Sixteen a year of these unpowered wheels guide the toothed track belts of a small field robot. A wheel slides onto a plain 20 mm axle, which turns with it and ends 38 mm out from the bearing's face, the datum. A flat cap, 128 mm across, is screwed to the axle's end and by three M5 screws on a 52 mm radius to the wheel. The 50 mm belt lies from −18 to 32 mm. Its teeth are 4.5 mm high, 9 mm wide and 22.4 mm apart, 18 to a turn, and its cords run at a radius of 64 mm. A fixed bearing housing, 58 mm across, reaches out to 0. Round it lies a collar, 66 mm across, that ends at −9, or on half of the wheels a circlip that ends at −9.8 and whose lugs reach a radius of 35.6 mm. The frame ends at −12. Belt tension and a stone under the track together press with up to 2.5 kN. Mud and grit are constant.

Since the cap ties wheel and axle together, the bore can stay a plain 20 mm with no key. It is 38 mm long, so 2.5 kN gives only 2,500 / (20 × 38) = 3.3 MPa. That leaves weight as the thing to work on.

I turn the wheel from 6061, 126 mm across and 49 mm wide, flush with the axle's end so that the cap lies flat on both. From the outer side a hollow 30 mm deep is milled between hub and rim, and from the inner side a 72 mm recess makes room for the bearing housing. A 7 mm web remains. A low nose touches only the bearing's inner ring.

The 18 grooves are 11 mm wide, 6 mm deep and run right through, which is simple to mill and lets dirt move along; the cap closes their outer ends. The three M5 threads sit under the lands between grooves, where the rim is thickest.

CAD program (FreeCAD, mm):

```python
"""Track wheel. z = 0 is its inner face, which lies at -11 mm from the bearing's face; z points outward, to the cap."""

import math
import FreeCAD as App
import Part
from FreeCAD import Vector

PITCH = {3: 0.5, 4: 0.7, 5: 0.8, 6: 1, 8: 1.25, 10: 1.5, 12: 1.75}  # ISO coarse threads
LEAD_IN = 0.5


def polar(centre, radius, angle):
    return centre[0] + radius * math.cos(math.radians(angle)), centre[1] + radius * math.sin(math.radians(angle))


WHEEL_DIA, WHEEL_W, WHEEL_GROOVES, GROOVE_DIA, GROOVE_DEPTH = 126, 49, 18, 11, 6
FRAME_T = 10
CARTRIDGE_L = 44
AXLE_DIA = 20
WHEEL_FROM = FRAME_T + 1  # a wheel's inner face, from the middle of its track
WHEEL_RECESS, WHEEL_NOSE, WHEEL_SEAT = 72, 27, CARTRIDGE_L / 2 - WHEEL_FROM
WHEEL_HOLLOW, WHEEL_HOLLOW_DEPTH = 92, 30  # under the cap
CAP_SCREW_R = 52
SPROCKET_HUB = 36


def tapped(size, depth, at):
    """A blind thread down from a place, drilled three pitches deeper."""
    down = Vector(0, 0, -1)
    drill = round(size - PITCH[size] + 0.01, 1)
    return [
        Part.makeCylinder(size / 2, depth, at, down),
        Part.makeCylinder(drill / 2, depth + 3 * PITCH[size], at, down),
    ]


def turned(profile):
    """Revolves (radius, z) corners about z."""
    points = [Vector(r, 0, z) for r, z in profile]
    face = Part.Face(Part.makePolygon(points + points[:1]))
    return face.revolve(Vector(0, 0, 0), Vector(0, 0, 1), 360)


def ring_of(radius, count, start=0, centre=(0, 0)):
    return [polar(centre, radius, start + k * 360 / count) for k in range(count)]


def wheel_grooves(groove_length):
    """Grooves for the belt's teeth."""
    r = GROOVE_DIA / 2
    x = WHEEL_DIA / 2 - GROOVE_DEPTH + r
    a, b = Vector(x, r, 0), Vector(x, -r, 0)
    c, d = Vector(x + 1, -r, 0), Vector(x + 1, r, 0)
    profile = Part.Wire([
        Part.Arc(a, Vector(x - r, 0, 0), b).toShape(),
        Part.makeLine(b, c),
        Part.makeLine(c, d),
        Part.makeLine(d, a),
    ])
    groove = Part.Face(profile).extrude(Vector(0, 0, groove_length))
    return [groove.rotated(Vector(0, 0, 0), Vector(0, 0, 1), k * 360 / WHEEL_GROOVES) for k in range(WHEEL_GROOVES)]


def make_track_wheel():
    bore, outer = AXLE_DIA / 2, WHEEL_DIA / 2
    wheel = turned([
        # the recess round the bearing housing with a nose for the bearing's inner ring
        (bore, WHEEL_SEAT + LEAD_IN),
        (bore + LEAD_IN, WHEEL_SEAT),
        (WHEEL_NOSE / 2, WHEEL_SEAT),
        (WHEEL_NOSE / 2, WHEEL_SEAT + 1),
        (WHEEL_RECESS / 2, WHEEL_SEAT + 1),
        (WHEEL_RECESS / 2, 0),
        # the rim
        (outer - LEAD_IN, 0),
        (outer, LEAD_IN),
        (outer, WHEEL_W - LEAD_IN),
        (outer - LEAD_IN, WHEEL_W),
        # the hollow under the cap, round the sprocket's hub
        (WHEEL_HOLLOW / 2, WHEEL_W),
        (WHEEL_HOLLOW / 2, WHEEL_W - WHEEL_HOLLOW_DEPTH),
        (SPROCKET_HUB / 2, WHEEL_W - WHEEL_HOLLOW_DEPTH),
        (SPROCKET_HUB / 2, WHEEL_W),
        (bore + LEAD_IN, WHEEL_W),
        (bore, WHEEL_W - LEAD_IN),
    ])
    cutters = wheel_grooves(WHEEL_W)
    for x, y in ring_of(CAP_SCREW_R, 3, 30):
        cutters += tapped(5, 11, Vector(x, y, WHEEL_W))
    return wheel.cut(cutters).removeSplitter()


result = make_track_wheel()
Part.show(result)
```
